Users fill a cleaning robot's water tank through a hole in its lid. This part closes the hole. Depths are from the lid's top face.

- The hole is 14 mm across, in a wall that lies between 3.0 and 4.4 mm deep.
- Above it is a round recess, 19.4 mm across and 3 mm deep. On one side it runs out into a hollow for a finger nail.
- The tank slides into the robot under a ceiling only 0.5 mm above the lid, so nothing may stand proud.
- A pump draws about 5 ml of water a minute, and air has to replace it.
- It is opened by hand before each wet run, for years, with tap water and mild cleaner.
- It must not fall out when the tank is carried.
- 60,000 a year.

A part that seals, snaps in and is pulled out by a finger nail wants to be soft, so I press it from silicone. It stands water and cleaner, and it stretches off the mould over its own bead.

The neck is 14.6 mm across in a 14 mm hole; that squeeze is the seal. Below the wall a bead of 15.4 mm holds the cap in, and a cone under it, down to 12.8 mm, leads it into the hole. The groove between head and bead is 1.4 mm, the same as the wall.

From below the plug is hollow, 10.4 mm across, so that neck and bead can give way inward when the cap is pushed or pulled. The head is 18.8 mm across and ends 0.6 mm under the lid's face, clear of the ceiling. The hollow is no deeper than the recess, so a head that lay flat on the floor right to its edge would give the nail nothing to get under. Its lower edge therefore has a step all round, 1 mm high and 1.2 mm wide. The nail lifts the 1.4 mm lip above it, and a ring 1.2 mm wide still rests on the wall.

A 1.3 mm hole through the head lets air in. It can also let a few drops out if the full tank is turned over.

CAD program (CadQuery, mm):

```python
"""Fill cap, as it sits in the tank. z is the height above the ground under the robot; the lid's top face is at z = 63."""

import cadquery as cq

FILL_Z = (58.6, 60)

cap = (
    cq.Workplane("XZ")
    .polyline([
        (0, 62.4),
        (9.4, 62.4),
        (9.4, FILL_Z[1] + 1),
        (8.2, FILL_Z[1] + 1),
        (8.2, FILL_Z[1]),
        (7.3, FILL_Z[1]),
        (7.3, FILL_Z[0]),
        (7.7, 58.2),
        (7.7, 57.6),
        (6.4, 55.5),
        (5.2, 55.5),
        (5.2, 60.6),
        (0, 60.6),
    ])
    .close()
    .revolve(360, (0, 0), (0, 1))  # a finger nail gets under the head's stepped edge
    .faces(">Z")
    .workplane(origin=(0, 0, 62.4))
    .hole(1.3)  # lets air in as the pump draws
)

result = cap
```
